A robot's forearm tube ends at the first wrist joint, and one part has to join the two. Heights count from the wrist's face, positive toward the tube.

- Wrist: Ø75 outside; Ø53 register, 5.5 deep; eight M3 screws on Ø61, every 36° except at 0° and 180°; a Ø3 dowel 3 mm proud at 0° on the same circle
- The screws (washers Ø7, heads 2.5 high) are set before joining and tightened from the side with a spanner 3 mm thick
- Tube: aluminium, Ø73 outside, end at +9.5, bored to Ø68.6 for 23 mm; a Ø3.1 cross hole at 0°, 6 mm from its end
- Four wires with plugs up to 7 x 8 mm pass through
- Load: 39 N m of bending when the wrist's brake catches
- 700 a year

The spanner decides the shape. Between a 3.5 mm rim on the wrist and a collar under the tube, the part narrows to a Ø52 neck, which leaves a 3.5 mm gap all round for heads and spanner. On a plain rim the 0.5 mm washers would leave only 3 mm of it, and the 3 mm spanner would have no play. So the washers lie in a groove, turned 0.3 mm deep into the rim from the neck out to Ø68.8, which leaves 3.3 mm over them. The rim is still 3.2 mm thick there, more than the dowel stands proud. Keyholes of Ø7.4 pass the preset screws, and a 14° twist brings them into 3.4 mm slots.

On the tube's side a spigot of Ø68.5 x 22 is bonded in, with 0.05 mm for the glue. A pin through tube and spigot sets the angle while it cures.

The neck, with its Ø44 bore, sees only 39,000 / 6,730 = 6 MPa. The weakest place is the 3.5 mm web from neck to spigot, which bends to about 70 MPa at most. 7075-T6 bears that several times over. All diameters are turned, which keeps wrist and tube in line, and the slots are milled. Any of the plugs passes the bore.

The part in CadQuery (millimetres):

```python
"""Forearm flange. The wrist's face is at z = -48.5, and the tube lies toward +z."""

import math
import cadquery as cq


class SMALL:
    r, mouth, face, flange_t = 37.5, -41.5, -48.5, 3.5
    screw, screw_r, screw_step = 3, 30.5, 36
    twist, spigot_r = 14, 26.5


SPIGOT_LEN = 5
DOWEL_D = 3
LEAD_IN = 0.5
REGISTER_PLAY = 0.1
LAP = 22
LAP_STOCK = 0.3
BOND = 0.05
SPIGOT_WALL = 4
TUBE_PIN_IN = 6
FORE_R, FORE_WALL, FORE_COLLAR = 36.5, 2.5, 2.5
CLEARANCE = {2: 2.4, 2.5: 2.9, 3: 3.4, 4: 4.5, 5: 5.5, 6: 6.6}
HEXAGON = {3: (5.5, 2, 7, 0.5), 4: (7, 2.8, 9, 0.8)}  # across flats, head, washer and its thickness


def polar(r, degrees):
    """A place on a circle about z."""
    return r * math.cos(math.radians(degrees)), r * math.sin(math.radians(degrees))


def coupling_angles(s):
    """Four screws on each side; the dowel stands at 0, and 180 stays free."""
    return [a for a in range(0, 360, s.screw_step) if a % 180]


def keyhole_d(s):
    return HEXAGON[s.screw][2] + 0.4


def twist_slots(s):
    """The keyholes for the coupling screws, and the guide groove for the dowel."""
    plane = cq.Workplane("XY", origin=(0, 0, s.face))
    slots = (
        plane.pushPoints([polar(s.screw_r, a + s.twist) for a in coupling_angles(s)])
        .circle(keyhole_d(s) / 2)
        .extrude(s.flange_t)
    )
    for angle, width in [(a, CLEARANCE[s.screw]) for a in coupling_angles(s)] + [(0, DOWEL_D + 0.1)]:
        inner, outer, end = s.screw_r - width / 2, s.screw_r + width / 2, angle + s.twist
        slot = (
            cq.Workplane("XY", origin=(0, 0, s.face))
            .moveTo(*polar(inner, angle))
            .threePointArc(polar(inner, angle + s.twist / 2), polar(inner, end))
            .tangentArcPoint(polar(outer, end), relative=False)
            .tangentArcPoint(polar(outer, angle), relative=False)
            .tangentArcPoint(polar(inner, angle), relative=False)
            .close()
            .extrude(s.flange_t)
        )
        slots = slots.union(slot)
    return slots


def coupling_side(s):
    """Spigot and rim of a flange, from the spigot's end outward and up."""
    spigot, end, top = s.spigot_r - REGISTER_PLAY / 2, s.face - SPIGOT_LEN, s.face + s.flange_t
    return [(spigot - LEAD_IN, end), (spigot, end + LEAD_IN), (spigot, s.face), (s.r - 0.3, s.face), (s.r, s.face + 0.3), (s.r, top)]


FORE_BORE_R = FORE_R - FORE_WALL - SPIGOT_WALL
FORE_SPIGOT_R = FORE_R - FORE_WALL + LAP_STOCK - BOND
FORE_COLLAR_TOP = SMALL.mouth + FORE_COLLAR
FORE_NECK_R, FORE_NECK_BORE_R = 26, 22
FORE_SEAT_R, FORE_SEAT_DEPTH = 34.4, 0.3  # the washers' groove in the rim, which gives the spanner its play


def forearm_flange_outside():
    s, top = SMALL, FORE_COLLAR_TOP + LAP
    rim = s.face + s.flange_t
    return coupling_side(s) + [
        (FORE_SEAT_R, rim),
        (FORE_SEAT_R, rim - FORE_SEAT_DEPTH),
        (FORE_NECK_R, rim - FORE_SEAT_DEPTH),
        (FORE_NECK_R, s.mouth),
        (FORE_R, s.mouth),
        (FORE_R, FORE_COLLAR_TOP),
        (FORE_SPIGOT_R, FORE_COLLAR_TOP),
        (FORE_SPIGOT_R, top - LEAD_IN),
        (FORE_SPIGOT_R - LEAD_IN, top),
    ]


def forearm_flange_bore():
    return [
        (FORE_BORE_R, FORE_COLLAR_TOP + LAP),
        (FORE_BORE_R, FORE_COLLAR_TOP + 1),
        (FORE_NECK_BORE_R, FORE_COLLAR_TOP + 1),
        (FORE_NECK_BORE_R, SMALL.face - SPIGOT_LEN),
    ]


pin_hole = (
    cq.Workplane("YZ", origin=(FORE_R - 10, 0, FORE_COLLAR_TOP + TUBE_PIN_IN))
    .circle(DOWEL_D / 2 - 0.01)
    .extrude(10)
)

result = (
    cq.Workplane("XZ")
    .polyline(forearm_flange_outside() + forearm_flange_bore())
    .close()
    .revolve(360, (0, 0, 0), (0, 1, 0))
    .cut(twist_slots(SMALL))
    .cut(pin_hole)
)
```
